This is the inner wall of a control cabinet, welded to a sheet shell 405 mm long and 424 mm high with a 165 mm radius at the upper rear. From the lower front corner (rearwards, up), it must take:

- a cable loom of up to 110 x 40 mm at 70, 38
- a 42-pole connector at 119, 204, with a 35 x 60 mm opening and four M4 screws at 16 mm either side and 41.5 mm up and down
- four welded posts for the control plate, with 9.7 mm pilots, at 24 and 324 by 84 and 289
- two M4 screws of a neighbouring cover at 24 and 149 by 326

A key must also reach an M6 screw behind it at 362, 49. Yearly need: 300.

Everything here is position, so a flat laser-cut sheet is the natural form. Its openings are cut in one go and agree with each other, and the clinch nuts' holes are drilled. 2 mm DC01 matches the shell for welding.

The loom's window is 118 x 48 mm with 12 mm corners, which leaves room for an edge trim that protects the cables. The connector's opening is cut to size, and its four screw holes are 5.4 mm for M4 clinch nuts, because 2 mm of sheet is too thin to tap.

The posts' pilots drop into 10 mm holes, so the posts stand in place before they are welded. The neighbouring cover's screws pass 4.5 mm holes. An 18 mm hole lets a key through to the M6 screw, so the wall stays put when that screw is undone.

The wall is coated together with its cabinet.

The part in CadQuery (millimetres):

```python
"""Left cabinet wall. x runs to the rear and z up; the wall's lower front corner lies at x = -279, z = 266."""

import cadquery as cq

REAR_X = 126
DECK_Z = 266
SKIN, SEAM_X, TOP_Z = 2, -279, 690
TROUGH_Y = 135
TROUGH_Z = 610
CABINET_R = 165
TROUGH_SCREWS = [(x, TROUGH_Z - 18) for x in (-255, -130)]
LOOM_AT = (-209, 304)
LOOM_WINDOW = (118, 48)
WINDOW_R = 12
CONNECTOR_AT = (-160, 470)
CONNECTOR_CUT = (35, 60)
CONNECTOR_SCREWS = [(x, y) for x in (-16, 16) for y in (-41.5, 41.5)]
COVER_SCREWS = [(83, z) for z in (315, 907, 1521, 2135, 2749)]
SPACER_PILOT = 10
PANEL_SCREWS = [(x, z) for x in (-255, 45) for z in (350, 555)]
CLEAR = {3: 3.4, 4: 4.5, 5: 5.5, 6: 6.6, 8: 9, 10: 11, 12: 13.5}
CLINCH = {4: (5.4, 7.9, 2), 6: (8.7, 11, 4)}  # hole, body, height


def side_view(y):
    """Sketches in x and z; they extrude towards -y."""
    return cq.Workplane("XZ", origin=(0, y, 0))


def holes(points, d, at=(0, 0)):
    return side_view(-TROUGH_Y).center(*at).pushPoints(points).circle(d / 2).extrude(SKIN)


def window(at, size, radius):
    return side_view(-TROUGH_Y).center(*at).rect(*size).extrude(SKIN).edges("|Y").fillet(radius)


def cabinet_profile(front=SEAM_X, bottom=DECK_Z):
    return (
        side_view(-TROUGH_Y)
        .moveTo(front, bottom)
        .lineTo(REAR_X, bottom)
        .lineTo(REAR_X, TOP_Z - CABINET_R)
        .tangentArcPoint((REAR_X - CABINET_R, TOP_Z), relative=False)
        .lineTo(front, TOP_Z)
        .close()
    )


wall = (
    cabinet_profile()
    .extrude(SKIN)
    .cut(holes(TROUGH_SCREWS, CLEAR[4]))
    .cut(window(LOOM_AT, LOOM_WINDOW, WINDOW_R))
)

# the connector, and a way for the key to the M6 screw behind the wall
wall = (
    wall.cut(window(CONNECTOR_AT, CONNECTOR_CUT, 3))
    .cut(holes(CONNECTOR_SCREWS, CLINCH[4][0], at=CONNECTOR_AT))
    .cut(holes(COVER_SCREWS[:1], 18))
    .cut(holes(PANEL_SCREWS, SPACER_PILOT))
)

result = wall
```
